A robot's limb hangs from a servo's output disc. This bracket supports it at the servo's back too, so that the output shaft doesn't take the limb's moment alone.

Datum: output axis z, with z = 0 in the servo's middle plane; x toward its nose.
- Servo: nose at x = 11, 24 mm wide, output-side face at z = 15.5. Its tail is held from −x and must stay free over ±80° of swing.
- Disc: 22 mm, inner face at z = 19, with an 8.95 mm hub. Four M2 screws come through it on a 16 mm circle, at 45° to x.
- Back: a 4.8 mm boss ends at z = −16 and carries a 3 × 10 × 4 mm bearing, whose 1 mm flange lies from z = −20 to −19.
- It is fitted from the nose, past the servo's 5.9 mm spline.
- Load: 3.7 N m in the x–z plane.
- 12 a year.

The bracket must wrap round the nose from disc to back boss, so it is a U. I mill it from 6061-T6 channel.

The limb's moment enters at the disc, goes through the disc cheek and the web, and ends as a side force at the bearing. Cheek and web are therefore 3 mm thick. Beside the larger web window about 11 mm of width remains. Some 2.9 N m of the 3.7 N m stall moment bends it there, which gives roughly 180 MPa, below the alloy's 275 MPa. A 2 mm web would see more than twice that and yield. The pivot cheek carries only the bearing's force and is 2 mm.

Two triangular windows either side of a slanted strut take out mass, with a third window below them. A slot 6.2 mm wide runs from the disc cheek's hub hole to its tail-side edge, so the bracket slides past the spline. The limb's screws thread straight into this cheek. The bearing seat is N7.

The part in FreeCAD (millimetres):

```python
"""Stirrup."""

import math
import FreeCAD as App
import Part
from FreeCAD import Vector

M2 = 2
LEAD_IN = 0.3
PRESS = 0.01  # N7 seat; the bearing's flange stops it, and its outer ring also takes retaining compound
DISC_PCD = 16
FORK_T = 2
FORK_IN = 17  # middle plane to the pivot cheek; the web and the disc cheek begin at STIRRUP_IN
FORK_OUT = FORK_IN + FORK_T
FORK_W, FORK_PIVOT_W, FORK_PIVOT_R = 22, 17, 7.5
FORK_HUB_D = 9
FORK_CORNER = 2
FORK_PIVOT_WINDOW = (11, 4, 9)
FORK_WEB_WINDOWS, FORK_WINDOW_R = [(11.5, 3, 6), (-11, 3, 9)], 1.2
PIVOT_BEARING = (3, 10, 4)  # F623
STIRRUP_T = 3
STIRRUP_SLOT = 6.2
STIRRUP_IN = FORK_OUT - STIRRUP_T
STIRRUP_TRUSS = [[(-5.5, -6.5), (3, -6.5), (-7, 9.5)], [(7, 12), (-4.5, 12), (6, -5)]]  # two windows either side of a strut
DIAGONAL = DISC_PCD / 2 * math.cos(math.radians(45))
DISC_SCREWS = [(sx * DIAGONAL, sy * DIAGONAL) for sx, sy in ((1, 1), (-1, 1), (-1, -1), (1, -1))]


def polar(r, angle):
    return r * math.cos(math.radians(angle)), r * math.sin(math.radians(angle))


def bores(part, diameter):
    return [e for e in part.Edges if isinstance(e.Curve, Part.Circle) and abs(2 * e.Curve.Radius - diameter) < 0.001]


def round_edges(solid, axis, radius):
    """Round the edges of a straight-sided solid that run along axis."""
    edges = [e for e in solid.Edges if abs(e.tangentAt(e.FirstParameter).dot(axis)) > 0.999]
    return solid.makeFillet(radius, edges)


def cheek(points, radius, z, thickness):
    """A plate with a round end about the axis, closing the open outline of points."""
    outline = [Vector(x, y, z) for x, y in points]
    end = Part.Arc(outline[-1], Vector(-radius, 0, z), outline[0]).toShape()
    return Part.Face(Part.Wire([Part.makePolygon(outline), end])).extrude(Vector(0, 0, thickness))


def web_prism(points, inside, thickness):
    """Extrude a (y, z) polygon outwards from the inner face of the web."""
    outline = [Vector(inside, y, z) for y, z in points]
    return Part.Face(Part.makePolygon(outline + outline[:1])).extrude(Vector(thickness, 0, 0))


def pivot_cheek_corner(inside):
    """Where the pivot cheek's slanted edge meets its round end."""
    reach = math.hypot(inside, FORK_PIVOT_W / 2)
    return polar(FORK_PIVOT_R, math.degrees(math.atan2(FORK_PIVOT_W / 2, inside) + math.acos(FORK_PIVOT_R / reach)))


def bracket(inside):
    """The U, before its slot and web windows are cut. inside: from the axis to the web, and from the middle plane to the disc cheek."""
    (tx, ty), wide, narrow, seat = pivot_cheek_corner(inside), FORK_W / 2, FORK_PIVOT_W / 2, PIVOT_BEARING[1] - PRESS
    thickness = FORK_OUT - inside

    # disc cheek
    disc = cheek([(0, -wide), (FORK_OUT, -wide), (FORK_OUT, wide), (0, wide)], wide, inside, thickness)
    disc = disc.cut(Part.makeCylinder(FORK_HUB_D / 2, thickness, Vector(0, 0, inside)))
    for x, y in DISC_SCREWS:
        disc = disc.cut(Part.makeCylinder(M2 / 2, thickness, Vector(x, y, inside)))

    # pivot cheek
    pivot = cheek(
        [(tx, -ty), (inside, -narrow), (FORK_OUT, -narrow), (FORK_OUT, narrow), (inside, narrow), (tx, ty)],
        FORK_PIVOT_R, -FORK_OUT, FORK_T)
    pivot = pivot.cut(Part.makeCylinder(seat / 2, FORK_T, Vector(0, 0, -FORK_OUT)))  # N7 for the F623
    x, length, width = FORK_PIVOT_WINDOW
    window = Part.makeBox(length, width, FORK_T, Vector(x - length / 2, -width / 2, -FORK_OUT))
    pivot = pivot.cut(round_edges(window, Vector(0, 0, 1), FORK_WINDOW_R))

    # web
    web = web_prism([(-narrow, -FORK_IN), (narrow, -FORK_IN), (wide, inside), (-wide, inside)], inside, thickness)
    part = disc.multiFuse([pivot, web]).removeSplitter()

    # the rounded outer corners
    envelope = Part.makeBox(2 * FORK_OUT, 2 * FORK_W, 2 * FORK_OUT, Vector(-FORK_OUT, -FORK_W, -FORK_OUT))
    part = part.common(round_edges(envelope, Vector(0, 1, 0), FORK_CORNER)).removeSplitter()

    hub_edge = max(bores(part, FORK_HUB_D), key=lambda e: e.CenterOfMass.z)
    seat_edge = min(bores(part, seat), key=lambda e: e.CenterOfMass.z)
    return part.makeChamfer(LEAD_IN, [hub_edge, seat_edge])


z, along, across = FORK_WEB_WINDOWS[-1]
stirrup = bracket(STIRRUP_IN)

# the servo's spline comes in by this slot
slot = Part.makeBox(FORK_W, STIRRUP_SLOT, STIRRUP_T, Vector(-FORK_W, -STIRRUP_SLOT / 2, STIRRUP_IN))
stirrup = stirrup.cut(slot)

windows = [web_prism(corners, STIRRUP_IN, STIRRUP_T) for corners in STIRRUP_TRUSS]
windows.append(Part.makeBox(STIRRUP_T, across, along, Vector(STIRRUP_IN, -across / 2, z - along / 2)))
for window in windows:
    stirrup = stirrup.cut(round_edges(window, Vector(1, 0, 0), FORK_WINDOW_R))

result = stirrup.removeSplitter()
Part.show(result)
```
